- The part lies on a lifting vehicle's load plate and keeps a steel rack from sliding on it.
- Datum: the centre of the plate's top face.
- Plate: aluminium, 850 × 600 mm, corner radius 80 mm, with a 1.5 mm chamfer round its upper edge.
- A 220 mm ring lies flush in the plate's centre. Its screws, and the view of a code reader through it, must stay free.
- Two threaded inserts, 42 mm across, lie flush at ±250 mm on the long axis and must stay reachable.
- Load: 600 kg, braked at up to 0.7 m/s².
- Height is scarce: allow 3 mm at most.
- Oil traces from racks and floor; 400 a year.

Holding the rack takes a friction of only 0.7 / 9.81 = 0.07. Rubber gives several times that, so a plain sheet without a tread is enough. NBR stands the oil traces.

It is 2 mm thick, which evens out small burrs on the rack and spares lifting height. A flat outline with three holes is cut in one stroke on a steel-rule die, and the die is cheap enough for 400 a year.

The pad measures 846 × 596 mm with 78 mm corners. This 2 mm inset keeps its edge on the flat, 0.5 mm inside the chamfer, where it can be bonded fully and is harder to peel.

The centre hole is 221 mm, 0.5 mm clear of the ring all round, so the ring comes out without cutting the pad. Two 42 mm holes leave the inserts open.

The part in CadQuery (millimetres):

```python
"""Pad."""

import cadquery as cq

PLATE_L = 850
PLATE_W = 600
PLATE_R = 80
PAD_T, PAD_INSET, PAD_HOLE = 2, 2, 221
INSERT_X, INSERT_D = 250, 42
INSERTS = [(-INSERT_X, 0), (INSERT_X, 0)]


def make_pad():
    pad = (
        cq.Workplane("XY")
        .rect(PLATE_L - 2 * PAD_INSET, PLATE_W - 2 * PAD_INSET)
        .extrude(PAD_T)
        .edges("|Z")
        .fillet(PLATE_R - PAD_INSET)
    )
    holes = (
        cq.Workplane("XY")
        .circle(PAD_HOLE / 2)
        .pushPoints(INSERTS)
        .circle(INSERT_D / 2)
        .extrude(PAD_T)
    )
    return pad.cut(holes)


result = make_pad()
```
